This open-topped box holds a drone's cell and charger and slides into the body from behind. Origin: the bay's front stop, centre plane and floor; y rearward, z up.
- Bay: 29 mm wide, roof at z 17, mouth at y 62.7. Ground at z −2.7.
- Keys fill its lower corners near the mouth: 45° faces from (±12.2, 0) outward. They must refuse the box upside down.
- A window in the 1.2 mm bay floor ends at y 59.95, 13 mm wide. The box locks there and frees with 2 to 5 N of a finger.
- Inside: a cell of 25 × 49 × 10 mm on 2 mm tape; a charge board of 26 × 11.5 mm with its underside at z 11.3, from y 1.3. Its charger gets hot.
- Openings: an 8 mm wide power socket in front; a micro-USB socket on the left at y 7.1.
- A 1 mm lid is welded on. It has slots over the charger, and a rib at y 63.9 to 64.8 that reaches down to z 2.7 and stops the latch short of the cell.
- 200,000 a year.

Everything goes in from above, so the box is a plain tray, moulded in ABS and parted at its rim. Outside it is 28.5 mm wide and 69.6 mm long, with 1 mm walls.

The latch is a tongue cut free in the floor, 10 mm wide. The floor is 1.5 mm thick there, to give it strength. Its barb stands 0.9 mm down and catches the window's rear edge 15.5 mm from the root. Pressing the toe, which sticks out behind the body, frees it at about 3 N and 0.7% of strain.

Bevels of 2.3 mm along the lower edges pass the bay's keys; the upper edges have none, so the box cannot enter upside down. Ribs on the sides of the tail and a lip beneath give fingers a hold.

Ledges carry the charge board, and a step behind it takes the push of the power plug. Notches in the rim take the sockets. Three slots in the floor let air to the charger.

CAD program (build123d, mm):

```python
"""Battery case, drawn where it stands in the drone: the bay's front stop is at y = -19.3, its floor at z = 2.7."""

from math import radians, tan
from build123d import *

WALL = 1.2
THIN = 1.0
DRAFT, BODY_DRAFT = 1.0, 0.7
BELLY_Z = 1.5
BAY_Z = 19.7
BAY_FRONT_Y = -19.3
POWER_W = 8
CASE_HALF_W, CASE_Y, CASE_Z = 14.25, (BAY_FRONT_Y + 0.1, 50.4), (BELLY_Z + WALL + 0.1, BAY_Z - 0.3 - THIN)
CASE_CORNERS, CASE_KEY, CASE_FLOOR, CASE_FLOOR_Y = (1.5, 3), 2.3, 1.5, 2  # corners front and rear; the floor is thick from that y on
GRIP_YS, GRIP_RIB, GRIP_HALF_W, GRIP_LIP = (44.9, 46.7, 48.5), (0.9, 0.5), 10, (1.4, 2)  # rib and lip: width, height
LATCH_W = 10
LATCH_Y = (25, 40.5)
LATCH_SLIT = 1
LATCH_BARB = 0.9
LATCH_TOE_Y = 45.8
CELL_REAR_Y = 44
CHARGER_Z, CHARGER_T, CHARGER_HALF_W, CHARGER_Y = 14, 0.8, 13, (-18, -6.5)
USB_Y, USB_NOTCH_W = -12.2, 8.6  # micro-USB type B
CHARGER_CHIP = (-1, -9.9)
CHARGER_VENT = (1.2, 5.4)
CHARGER_VENT_PITCH = 2.4


def mirrored(half):
    """A whole outline from its left half."""
    return [*half, *((-p[0], *p[1:]) for p in reversed(half) if p[0])]


def figure(points):
    """A polygon; a third number rounds its corner."""
    area = sum(a[0] * b[1] - a[1] * b[0] for a, b in zip(points, [*points[1:], points[0]]))
    with BuildSketch() as sketch:
        Polygon(*[p[:2] for p in (points if area > 0 else points[::-1])], align=None)
        for x, y, radius in (p for p in points if len(p) > 2):
            fillet(sketch.vertices().sort_by_distance((x, y, 0))[0], radius)
    return sketch.sketch


def rect(x0, x1, y0, y1, corner=0):
    return figure([(x, y, corner) if corner else (x, y) for x, y in ((x0, y0), (x1, y0), (x1, y1), (x0, y1))])


def twin(sketch):
    """A sketch and its mirror image."""
    with BuildSketch() as pair:
        add(sketch)
        mirror(about=Plane.YZ)
    return pair.sketch


def slab(sketch, z0, z1, draft=0, mode=Mode.ADD, plane=Plane.XY):
    """The sketch extruded from z0 to z1, toward which it narrows by the draft."""
    level = plane.offset(z0) if z1 > z0 else Plane(plane.offset(z0).origin, plane.x_dir, -plane.z_dir)
    faces = [f if f.normal_at().dot(level.z_dir) > 0 else -f for f in (plane.offset(z0) * face for face in sketch.faces())]
    return extrude(faces, abs(z1 - z0), dir=level.z_dir, taper=draft, mode=mode)


def across(points, half_w=60, mode=Mode.ADD):
    """A side view (y, z) extruded across the drone."""
    return slab(figure(points), -half_w, half_w, mode=mode, plane=Plane.YZ)


def slope(height, angle=DRAFT):
    return height * tan(radians(angle))


def case_plan(wall=0):
    return figure(mirrored([(CASE_HALF_W - wall, y + way * wall, corner - wall) for y, way, corner in zip(CASE_Y, (1, -1), CASE_CORNERS)]))


def case_keys(wall=0, mode=Mode.ADD):
    """The bevels along the case's lower edges, which pass the keys in the bay."""
    x, z = CASE_HALF_W - CASE_KEY - slope(wall, 22.5), CASE_Z[0] + wall
    return slab(twin(figure([(x - 1, z - 1), (x + 4, z - 1), (x + 4, z + 4)])), -CASE_Y[1] - 1, 1 - CASE_Y[0], mode=mode, plane=Plane.XZ)


def case_notches():
    """The openings for the power socket and for the charging socket."""
    with BuildPart() as notches:
        slab(rect(-POWER_W / 2 - 0.2, POWER_W / 2 + 0.2, CASE_Y[0] - 2, CASE_Y[0] + 2), CASE_Z[1], CHARGER_Z + CHARGER_T - 0.1, DRAFT)
        slab(rect(CASE_HALF_W - 2, CASE_HALF_W + 2, USB_Y - USB_NOTCH_W / 2, USB_Y + USB_NOTCH_W / 2), CASE_Z[1], CHARGER_Z + 0.2, DRAFT)
    return notches.part


def charger_vents():
    """Slots in the floor under the charger; the lid has the same over it."""
    with BuildSketch() as slots:
        with Locations(CHARGER_CHIP), GridLocations(CHARGER_VENT_PITCH, 0, 3, 1):
            Rectangle(*CHARGER_VENT)
    return slots.sketch


(bottom, rim), (root, tip) = CASE_Z, LATCH_Y
with BuildPart() as room:
    slab(case_plan(THIN), rim, bottom + THIN, BODY_DRAFT)
    case_keys(THIN, Mode.SUBTRACT)
    across([(CASE_FLOOR_Y - 5, bottom + THIN - 0.2), (CASE_FLOOR_Y, bottom + CASE_FLOOR), (60, bottom + CASE_FLOOR), (60, bottom)], mode=Mode.SUBTRACT)
    for y in (CHARGER_Y[0] + 1, CHARGER_Y[1] - 1):  # ledges for the charge board
        slab(twin(rect(CHARGER_HALF_W - 2, 16, y - 0.6, y + 0.6)), bottom, CHARGER_Z, BODY_DRAFT, Mode.SUBTRACT)
    slab(twin(rect(7, 16, CHARGER_Y[1] + 0.05, CHARGER_Y[1] + 1.25)), bottom, CHARGER_Z + 2, BODY_DRAFT, Mode.SUBTRACT)  # back it against the plugs
with BuildPart() as case:
    slab(case_plan(), rim, bottom, BODY_DRAFT)
    width, height = GRIP_RIB
    for y in GRIP_YS[:2]:  # finger and thumb pinch the tail by its ribs, or hook its lip
        slab(twin(rect(CASE_HALF_W - THIN / 2, CASE_HALF_W + height, y - width / 2 - 0.15, y + width / 2 + 0.15)), rim, bottom + CASE_KEY, 0.5)
    case_keys(mode=Mode.SUBTRACT)
    back = CASE_Y[1] - 0.4
    slab(rect(-GRIP_HALF_W, GRIP_HALF_W, back - GRIP_LIP[0], back, 0.5), bottom, bottom - GRIP_LIP[1], DRAFT)
    add(room.part, mode=Mode.SUBTRACT)
    # the latch: a tongue with a barb, and a thinner toe that meets the lid's stop before the tongue can reach the cell
    half, floor = LATCH_W / 2, bottom + CASE_FLOOR
    slab(rect(-half - LATCH_SLIT, half + LATCH_SLIT, root, LATCH_TOE_Y + LATCH_SLIT) - rect(-half, half, root, LATCH_TOE_Y), bottom, floor, mode=Mode.SUBTRACT)
    across([(tip - 1, floor), (CELL_REAR_Y, bottom + THIN), (LATCH_TOE_Y, bottom + THIN), (LATCH_TOE_Y, floor)], half, Mode.SUBTRACT)
    across([(tip - 6, bottom), (tip - 2.5, bottom - LATCH_BARB), (tip, bottom - LATCH_BARB), (tip, bottom)], half)
    add(case_notches(), mode=Mode.SUBTRACT)
    slab(charger_vents(), bottom, bottom + THIN, mode=Mode.SUBTRACT)

result = case.part
```
